Close the top of a drone's power distribution housing, which is live at up to 50.4 V. The datum is the top edge of its round wall, 136 mm outside and 2 mm thick.

- Inside, a copper ring rises to +2 mm and its screw heads to +4.2.
- A central boss, 10 mm across with a 3 mm pilot hole, ends at -2.
- Twelve plugs enter through the wall all round. Each is 13 mm wide. Their tops are level with the datum and their flat outer faces stand at radius 90. Their leads, up to 6 mm thick, leave with their centres at least 5.5 mm below the datum.
- A plate lies at +13, with 2.5 mm cables running under it.

No opening onto live copper may exceed 1 mm, and vibration must not work the plugs out. It must come off for service. 60 a year.

One piece does two jobs: it shuts the housing and keeps the plugs in. It is a 1.6 mm disc, 186 mm across, with its underside 4.6 mm above the datum, 0.4 mm over the screw heads. Its top at +6.2 leaves room for the cables.

An inner skirt comes down to 0.3 mm above the wall and the plugs, well under the 1 mm limit. An outer rim stands 1 mm behind the middle of each plug's end and overlaps it by 2 mm, so none can back out. It stops 0.5 mm above the thickest leads.

The corners of those flat ends stand at radius 90.23. A rim 0.3 mm behind their middle would clear the corners by only 0.07 mm. Powder printing can miss by 0.3 mm, so such a lid might not go on over the plugs. The rim's inside radius is therefore 91 mm. That leaves the corners 0.77 mm, and a plug can back out no further than that.

A cup in the middle reaches down to the boss and sinks the head of a single self-tapping screw, so the lid itself takes one screw. The plate above must come off first, as it leaves only 6.8 mm over the lid, too little for a driver.

PA12 insulates. Powder printing makes the thin skirt, rim and cup in one piece, without a mould for 60 a year.

The part in CadQuery (millimetres):

```python
"""Bus lid. z = 0 is its underside. Its skirt shuts the housing, and its rim stands behind the plugs, so that none can back out."""

import cadquery as cq

CLEAR = {3: 3.4, 4: 4.5, 5: 5.5, 6: 6.6}  # ISO 273 clearance holes
RING = (130, 84)
RING_Z = (484, 508)
TAP_R = 54
PLUG_R = TAP_R + 36
HOUSING_R = RING[0] / 2 + 1
HOUSING_T = 2
HOUSING_PLAY = 0.3
RIM_PLAY = 1  # behind the middle of a plug's flat end; its corners stand 0.23 further out
LID_Z, LID_T, LID_CUP = RING_Z[1] + 4.6, 1.6, (9, 6.6)


def section(*points):
    """A half section (radius, height), to be revolved about z."""
    return cq.Workplane("XZ").polyline(points).close()


(bore, depth), skirt, rim = LID_CUP, RING_Z[1] + HOUSING_PLAY - LID_Z, PLUG_R + RIM_PLAY
cup, hole, edge = bore / 2 + HOUSING_T, CLEAR[4] / 2, rim + HOUSING_T

result = section(
    (hole, -depth), (cup, -depth), (cup, 0), (HOUSING_R, 0), (HOUSING_R, skirt), (HOUSING_R + HOUSING_T, skirt), (HOUSING_R + HOUSING_T, 0), (rim, 0),
    (rim, -depth), (edge, -depth), (edge, LID_T), (bore / 2, LID_T), (bore / 2, HOUSING_T - depth), (hole, HOUSING_T - depth),
).revolve(360, (0, 0, 0), (0, 1, 0))
```
